This is the floor of a spraying drone's body. Six folding arms, the landing gear and the electrics are fixed to it. Datum: body centre; arms at 0°, 60° and so on.

- Arm brackets, 32 mm wide, stand on top from radius 100 to 126. Beyond 126 a square-cornered heel passes down through the plate. M3 threads at radii 104 and 116, 11.5 either side of the arm's line.
- Six 6 mm pillars with M3 threads, radius 119, midway between arms.
- Six upright wall panels, 1.5 x 103 mm, bonded on top against the pillars' outer sides.
- M3 screws for landing gear and tank at (±84, ±82.5); for a mast at (±11, 111); for a circuit board at (40.3, ±40.3), (-14.8, 55.1), (-49.4, -28.5) and (-83.6, 48.7).
- Each arm pulls outward with 590 N.
- Outdoors, wet; light and electrically insulating. 200 a year.

The plate must be light, insulating and strong in its own plane, so I rout it from phenolic laminate, half as dense as aluminium.

Thickness comes from the wall panels. They need a groove to be bonded in, and 1.5 mm of depth holds them upright. A 3 mm plate keeps 1.5 mm under the groove. Four screws then share an arm's pull at 590 ÷ (4 x 3 x 3) = 16 MPa in the holes.

The grooves are 1.8 mm wide for glue. Their round ends lie beyond the panels' square ones.

The outline is a hexagon, 126 mm from centre to side, which leaves 2.35 mm outside the grooves. At each arm an open notch 32.4 mm wide lets the heel through with 0.2 mm of play a side. Round reliefs in the notch corners clear the heel's square corners. All 41 holes are 3.4 mm, so one drill size serves and the M3 screws find their threads.

The model, in FreeCAD:

```python
"""Bottom plate. The forks' heels pass through the notches in its corners."""

import math
import FreeCAD as App
import Part
from FreeCAD import Vector

ARMS = range(6)
ARM_STEP = 60
SIDES = (1, -1)
M3_CLEAR = 3.4
BOTTOM_T = 3
SPACER_D = 6
SPACER_R = 119
APOTHEM = 126
SIDE_HALF = 42
CORNER_HALF = 18
PANEL_T = 1.5
PANEL_L = 103
PANEL_R = SPACER_R + (SPACER_D + PANEL_T) / 2
GROOVE_W, GROOVE_DEEP, PANEL_PLAY = 1.8, 1.5, 0.2
FOLD_R = 144
FORK_W = 32
HEEL_BACK = 18
HEEL_PLAY = 0.2
NOTCH_RELIEF = 4.4
FORK_HOLES = [(x, y) for x in (-40, -28) for y in (-11.5, 11.5)]
KNUCKLE_UNDER = 4
HOOP_Y = 90
SADDLE_X = 84
SADDLE_BOLT = 7.5
POST_Y = HOOP_Y - SADDLE_BOLT
LOBE_TURN = 120
MAST_SPOTS = [(s * 11, 111) for s in SIDES]
Z_AXIS = Vector(0, 0, 1)


def turned(x, y, angle):
    c, s = math.cos(math.radians(angle)), math.sin(math.radians(angle))
    return x * c - y * s, x * s + y * c


SPACER_SPOTS = [turned(SPACER_R, 0, ARM_STEP * (k + 0.5)) for k in ARMS]
FORK_SPOTS = [turned(FOLD_R + x, y, ARM_STEP * k) for k in ARMS for x, y in FORK_HOLES]
POST_SPOTS = [(s * SADDLE_X, t * POST_Y) for t in SIDES for s in SIDES]
BOARD_SPOTS = [*(turned(57, 0, a) for a in (45, 105, 210, 315)), turned(84, 48, LOBE_TURN)]


def upright_edges(shape, radius):
    """The vertical edges at this distance from the Z axis."""
    return [
        e for e in shape.Edges
        if e.BoundBox.ZLength > BOTTOM_T / 2
        and abs(math.hypot(e.CenterOfMass.x, e.CenterOfMass.y) - radius) < 0.01
    ]


def body(corner):
    half = ARM_STEP / 2
    side = [(corner, -CORNER_HALF), (corner, CORNER_HALF), turned(APOTHEM, -SIDE_HALF, half), turned(APOTHEM, SIDE_HALF, half)]
    points = [Vector(*turned(x, y, ARM_STEP * k), 0) for k in ARMS for x, y in side]
    solid = Part.Face(Part.makePolygon(points + points[:1])).extrude(Vector(0, 0, BOTTOM_T))
    solid = solid.makeFillet(3, upright_edges(solid, math.hypot(corner, CORNER_HALF)))
    return solid.makeFillet(20, upright_edges(solid, math.hypot(APOTHEM, SIDE_HALF)))


def heel_notch():
    """Notch on +X, with round reliefs in its inner corners."""
    back = FOLD_R - HEEL_BACK - HEEL_PLAY
    front = back + HEEL_BACK
    half = FORK_W / 2 + HEEL_PLAY
    r = NOTCH_RELIEF / 2
    a = Vector(front, -half, 0)
    b = Vector(back, -half, 0)
    c = Vector(back, -half + 2 * r, 0)
    d = Vector(back, half - 2 * r, 0)
    e = Vector(back, half, 0)
    f = Vector(front, half, 0)
    outline = Part.Wire([
        Part.LineSegment(a, b).toShape(),
        Part.Arc(b, Vector(back - r, -half + r, 0), c).toShape(),
        Part.LineSegment(c, d).toShape(),
        Part.Arc(d, Vector(back - r, half - r, 0), e).toShape(),
        Part.LineSegment(e, f).toShape(),
        Part.LineSegment(f, a).toShape(),
    ])
    return Part.Face(outline).extrude(Vector(0, 0, BOTTOM_T))


def panel_groove():
    """Round-ended groove across +X, open at the top of the plate."""
    half = PANEL_L / 2 + PANEL_PLAY
    r = GROOVE_W / 2
    a = Vector(PANEL_R + r, -half, BOTTOM_T)
    b = Vector(PANEL_R + r, half, BOTTOM_T)
    c = Vector(PANEL_R - r, half, BOTTOM_T)
    d = Vector(PANEL_R - r, -half, BOTTOM_T)
    outline = Part.Wire([
        Part.LineSegment(a, b).toShape(),
        Part.Arc(b, Vector(PANEL_R, half + r, BOTTOM_T), c).toShape(),
        Part.LineSegment(c, d).toShape(),
        Part.Arc(d, Vector(PANEL_R, -half - r, BOTTOM_T), a).toShape(),
    ])
    return Part.Face(outline).extrude(Vector(0, 0, -GROOVE_DEEP))


plate = body(FOLD_R - KNUCKLE_UNDER)

notch = heel_notch()
for k in ARMS:
    plate = plate.cut(notch.rotated(Vector(0, 0, 0), Z_AXIS, ARM_STEP * k))

groove = panel_groove()
for k in ARMS:
    plate = plate.cut(groove.rotated(Vector(0, 0, 0), Z_AXIS, ARM_STEP * (k + 0.5)))

holes = [
    Part.makeCylinder(M3_CLEAR / 2, BOTTOM_T + 2, Vector(x, y, -1))
    for x, y in [*FORK_SPOTS, *SPACER_SPOTS, *POST_SPOTS, *BOARD_SPOTS, *MAST_SPOTS]
]
plate = plate.cut(holes)

result = plate.removeSplitter()
Part.show(result)
```
